- Closes the battery well in a robot vacuum's underside. Owners open it with a screwdriver.
- Datum: pack's centre; x to the robot's left, y rearward; mm.
- Pack: 132 × 37, 200 g, pressed down by foam with about 5 N. Its underside lies 2.5 above the robot's underside.
- Well opening: 133.4 × 38.6, with a bay for the plug from x 17.8 to 40.2, out to y 24.5.
- A recess 2 deep, 136.1 × 42.5, surrounds the opening. It follows the bay and the bosses, 0.25 clear of the lid all round.
- Bosses for 2.2 countersunk screws: (±14, −24.2), (±50, 24.2).
- Sills and rugs slide along the outer face, which stands 12 above the floor.
- It is part of the battery's enclosure: flame class V-0. Damp floors.
- 30,000 a year.

Nothing may stand proud where sills slide past, so the lid is a flat plate that fills the 2 mm recess, and its screw heads are sunk. The cone of an ISO 7050 head may reach 4.4 mm, and would stand 0.1 mm proud in a countersink of 4.2 mm, so the countersinks are 4.6 mm wide. It is moulded in flame-retardant PC-ABS, which gives V-0 and some toughness against knocks.

The plate measures 135.6 × 42 mm and overlaps the opening by 1.1 mm at the ends and 1.7 mm along the sides. It follows the plug bay, and has round lobes of 8 mm at the four screws.

On the inside five ribs, 0.5 mm high and 30 mm apart, run across the pack. They bring the support up to the pack's underside and keep the rest of the lid at an even 2 mm. The screws alone carry the pack, since its weight pushes the lid away from the recess. How they stand a hard drop is to be tested.

For that the lobes run into the plate at their full 8 mm, with the inner corners rounded to 1 mm. At 100 times gravity the pack pulls with 196 N, or 49 N a screw. At 3.2 mm from the screw's centre, where the lobe meets the plate, this bends it with 157 N mm, or 29 MPa, about half the 55 MPa or so at which PC-ABS yields. Plain discs of 8 mm would meet the plate in necks only 4.8 mm wide, which brings 49 MPa, and their sharp corners would raise it further.

The recess must follow the lobes to keep its 0.25 mm. The chassis' designer is asked to make it 8.5 mm wide from each screw to the plate, with the corners there rounded to 0.75 mm.

CAD program (CadQuery, mm):

```python
"""Battery lid. Here the pack's centre lies at x = 0, y = -78.8; z = 0 is the outer face, and z points up into the well."""

import cadquery as cq

SIDES = (1, -1)  # left, right
WALL = 2
SMALL_SCREW = 2.2  # ISO 1478 tapping threads
CLEAR = {SMALL_SCREW: 2.4}
SUNK_HEAD = 4.6  # mouth of the countersink for an ISO 7050 ST2.2 screw, whose cone may reach 4.4
PACK_Y = -78.8
PACK_L = 132
PACK_W = 37
PACK_SCREWS = [(s * x, y) for s in SIDES for x, y in ((14, -103), (50, -54.6))]
PACK_LEAD = (29, -57.6)
PACK_PLUG_HALF = 10
LOBE_W, LOBE_ROOT = 8, 1  # width of the screw lobes, and radius of the inner corners where they meet the plate

edge = PACK_W / 2 + 2.5

lid = (
    cq.Workplane("XY", origin=(0, PACK_Y, 0))
    .rect(PACK_L + 2 * 1.8, 2 * edge)
    .extrude(WALL)
    .edges("|Z")
    .fillet(2)
)

# The screw lobes run into the plate at their full width.
for x, y in PACK_SCREWS:
    lobe = (
        cq.Workplane("XY", origin=(x, (PACK_Y + y) / 2, 0))
        .slot2D(abs(y - PACK_Y) + LOBE_W, LOBE_W, 90)
        .extrude(WALL)
    )
    lid = lid.union(lobe)

lid = (
    lid.edges("|Z")
    .filter(lambda e: abs(abs(e.Center().y - PACK_Y) - edge) < 0.01 and abs(e.Center().x) < PACK_L / 2 - 5)
    .fillet(LOBE_ROOT)
)

# Beside the battery, for its plug.
bay_end = PACK_LEAD[1] + 3.3 + 1.2
plug_bay = (
    cq.Workplane("XY", origin=(PACK_LEAD[0], (PACK_Y + bay_end) / 2, 0))
    .rect(2 * (PACK_PLUG_HALF + 1.2 + 1.2), bay_end - PACK_Y)
    .extrude(WALL)
    .edges("|Z")
    .fillet(1 + 1.2)
)
lid = lid.union(plug_bay)

ribs = (
    cq.Workplane("XY", origin=(0, PACK_Y, WALL))
    .pushPoints([(30 * i, 0) for i in range(-2, 3)])
    .rect(1.2, PACK_W - 2)
    .extrude(0.5)
)
lid = lid.union(ribs)

# sunk from the outer face, where the workplane's y points the other way
result = (
    lid.faces("<Z")
    .workplane(origin=(0, 0, 0))
    .pushPoints([(x, -y) for x, y in PACK_SCREWS])
    .cskHole(CLEAR[SMALL_SCREW], SUNK_HEAD, 90)
)
```
